The rear wall of a rack-mounted RF generator, 300 a year, must close the case against RF and a 12 mm finger and pass 1.6 m³/min to a fan outside. Seen from behind, in x/z mm from the middle of the front panel's lower edge, it takes the N socket at -184/120, breaker face (60 x 37) at -132/74.5, three mains terminals 16.5 apart round -50/33, M5 earth post at -119/18.5, M12 interlock at -66/81.5, fan at 124/67.5 with M4 screws 104.8 apart, and, on a plate held behind by M3 screws at -73.5/134, -73.5/63.5, 13/63.5, 43.5/131, 43.5/101 and 49/78, BNC sockets at -66/101.5 and -66/121.5, 36-way at -49.5/99 and -23.5/99 (flanges 15 x 68), and 25-way at 2.5/87.5 and 23.5/87.5 (flanges 12.5 x 53). It also takes the terminal block's M4 screws at -83/33 and -17/33, four M3 posts that can hold a terminal guard at x -83 and -17, z 12 and 49, the M3 screws of a coupler behind the N socket at -204/133 and -164/133, a grommet for the fan's lead at 49/57.5 (12 mm hole) and a blind grommet at 13.5/126 (14 mm hole). Screws 10 mm inside join side frames 426 apart (M3 at z 35 and 114, M4 at 79) and covers at z 3 and 146 (M3 at x 0 and ±130). The lower three cover screws pass through the panel into standoffs on the tray.

I punch the panel from 1.5 mm DC01 steel and fold a 16 mm lip inward on each edge, which gives the frames and covers a face to screw to. It is yellow zinc plated and not painted, so its own side of every lap conducts. The frames and covers are painted, and paint insulates: it must be masked off where they lie on the lips, or those seams aren't closed against RF.

Behind the fan lies a staggered field of 4.5 mm holes at 6 mm pitch. The webs are 1.5 mm, one sheet thickness, and the field is 15.9/(6 × 5.2) = 51% open. It stays solid round the fan's four screws, where M4 nuts are pressed in.

The breaker's window is 61 x 38 mm, 0.5 mm clear all round. The ribbon and D windows are larger than the socket bodies, so that the flanges can lie on the plate behind. The interlock's hole has two flats, 11.2 mm apart, which keep a flatted socket from turning when its nut is tightened.

The part in CadQuery (millimetres):

```python
"""Rear panel. x is the brief's x and y is its z, from the same datum; the outer face lies at z = 0 and the lips run to -z, into the case."""

import math

import cadquery as cq

PANEL_H = 149
MID = PANEL_H / 2
SIDE, LOW, HIGH = 215, 3, 146  # outer faces of the side frames
SHEET = 1.5
FRAME_T = 2
INSIDE = SIDE - FRAME_T
LIP = 17
WIDE_LIP = 53
REAR_LIP = 16
CLEAR = {2.5: 2.9, 3: 3.4, 4: 4.5, 5: 5.5}
SHANK = {3: 4.2, 4: 5.4}  # holes for clinch nuts and standoffs
COVER_XS = (-130, 0, 130)
LIP_SCREW_Y = 10
LIP_SCREWS = [(x, LIP_SCREW_Y) for x in COVER_XS]
REAR_SIDE_SCREWS = [(LIP_SCREW_Y, z) for z in (35, 114)]
RAIL_Z = 67
RAIL_HOLE = 12
RAIL_SCREWS = [(y, RAIL_Z + RAIL_HOLE) for y in (10, 200, 390)]
JACK_AT = (-184, 120)
JACK_SCREWS = [(x, z) for x in (-9.1, 9.1) for z in (-9.1, 9.1)]  # type N flange, 25.4 square
EAR_SCREWS = [(-20, 13), (20, 13)]
BREAKER_AT, BREAKER_WINDOW = (-132, MID), (61, 38)
BLOCK_AT = (-50, 33)
BLOCK_PITCH = 16.5
POLES = [(k * BLOCK_PITCH, 0) for k in (-1, 0, 1)]
BLOCK_SCREWS = [(k * BLOCK_PITCH, 0) for k in (-2, 2)]
POSTS = [(BLOCK_AT[0] + x, z) for x, _ in BLOCK_SCREWS for z in (12, 49)]
EARTH_AT = (-119, 18.5)
BNCS = [(-66, 121.5), (-66, 101.5)]
INTERLOCK_AT = (-66, 81.5)
SOCKET_HOLE = 12.3
SOCKET_FLATS = 11.2
BNC_FLANGE = 12
RIBBONS, RIBBON_WINDOW = [(-49.5, 99), (-23.5, 99)], (16.5, 69.5)
DSUBS, DSUB_WINDOW = [(2.5, 87.5), (23.5, 87.5)], (13, 54)
PLUG_AT, PLUG_HOLE, GROMMET_AT, GROMMET_HOLE = (13.5, 126), 14, (49, 57.5), 12
SPACERS = [(-73.5, 134), (-73.5, 63.5), (13, 63.5), (43.5, 131), (43.5, 101), (49, 78)]
FAN_AT = (124, 67.5)
FAN_HALF = 52.4
FAN_SCREWS = [(x, z) for x in (-FAN_HALF, FAN_HALF) for z in (-FAN_HALF, FAN_HALF)]
MESH_D, MESH_PITCH, MESH_COUNT, MESH_FROM = 4.5, (6, 5.2), (20, 22), (65.5, 16.3)  # webs of one thickness
LINE_BORE = 14
X, Y, Z = cq.Vector(1, 0, 0), cq.Vector(0, 1, 0), cq.Vector(0, 0, 1)


def around(centre, points):
    return [(centre[0] + u, centre[1] + v) for u, v in points]


def mesh_holes():
    """The staggered field behind the fan, solid round the fan's screws."""
    field = [((i + j % 2 / 2) * MESH_PITCH[0], j * MESH_PITCH[1]) for j in range(MESH_COUNT[1]) for i in range(MESH_COUNT[0])]
    return [p for p in around(MESH_FROM, field) if all(math.dist(p, s) > 9 for s in around(FAN_AT, FAN_SCREWS))]


def flange(corner, out, up, length, height, t):
    """A square bend and its leg. corner: the middle of the outer edge, as if sharp; out: the way the flat ran."""
    c = math.sqrt(0.5)
    return (
        cq.Workplane(cq.Plane(origin=corner, xDir=out, normal=out.cross(up)))
        .moveTo(-2 * t, 0)
        .threePointArc((-2 * t + 2 * t * c, 2 * t - 2 * t * c), (0, 2 * t))
        .lineTo(0, height)
        .lineTo(-t, height)
        .lineTo(-t, 2 * t)
        .threePointArc((-2 * t + t * c, 2 * t - t * c), (-2 * t, t))
        .close()
        .extrude(length / 2, both=True)
    )


flat, end = INSIDE - 2 * SHEET, SIDE - LIP - 0.5
start = WIDE_LIP + 0.5 - SIDE

panel = (
    cq.Workplane("XY")
    .moveTo(0, MID)
    .rect(2 * flat, HIGH - LOW - 4 * SHEET)
    .extrude(-SHEET)
    .union(flange(((start + end) / 2, HIGH, 0), Y, -Z, end - start, REAR_LIP, SHEET))
    .union(flange((0, LOW, 0), -Y, -Z, 2 * end, REAR_LIP, SHEET))
)
for s in (-1, 1):
    panel = panel.union(flange((s * INSIDE, MID, 0), X * s, -Z, HIGH - LOW - 12, REAR_LIP, SHEET))

# screw holes in the lips
for d, y0, depth in ((SHANK[3], HIGH, HIGH - MID), (CLEAR[3], MID, MID)):
    panel = panel.cut(
        cq.Workplane("XZ", origin=(0, y0, 0))
        .pushPoints([(x, -y) for x, y in LIP_SCREWS])
        .circle(d / 2)
        .extrude(depth)
    )
for d, points in ((SHANK[3], REAR_SIDE_SCREWS), (SHANK[4], RAIL_SCREWS[:1])):
    panel = panel.cut(
        cq.Workplane("YZ")
        .pushPoints([(z, -y) for y, z in points])
        .circle(d / 2)
        .extrude(SIDE, both=True)
    )

# windows
for size, points in ((BREAKER_WINDOW, [BREAKER_AT]), (RIBBON_WINDOW, RIBBONS), (DSUB_WINDOW, DSUBS)):
    panel = panel.pushPoints(points).rect(*size).cutBlind(-SHEET)

# round holes in the flat
for d, points in (
    (SHANK[4], around(FAN_AT, FAN_SCREWS)),
    (CLEAR[3], around(JACK_AT, JACK_SCREWS + EAR_SCREWS) + SPACERS + POSTS),
    (CLEAR[4], around(BLOCK_AT, BLOCK_SCREWS)),
    (CLEAR[5], [EARTH_AT]),
    (10, around(BLOCK_AT, POLES)),
    (BNC_FLANGE + 1, BNCS),
    (GROMMET_HOLE, [GROMMET_AT]),
    (PLUG_HOLE, [PLUG_AT]),
    (LINE_BORE, [JACK_AT]),
    (MESH_D, mesh_holes()),
):
    panel = panel.pushPoints(points).circle(d / 2).cutBlind(-SHEET)

# interlock socket, with two flats
socket = cq.Sketch().circle(SOCKET_HOLE / 2).rect(SOCKET_FLATS, SOCKET_HOLE, mode="i")
panel = panel.pushPoints([INTERLOCK_AT]).placeSketch(socket).cutBlind(-SHEET)

result = panel
```
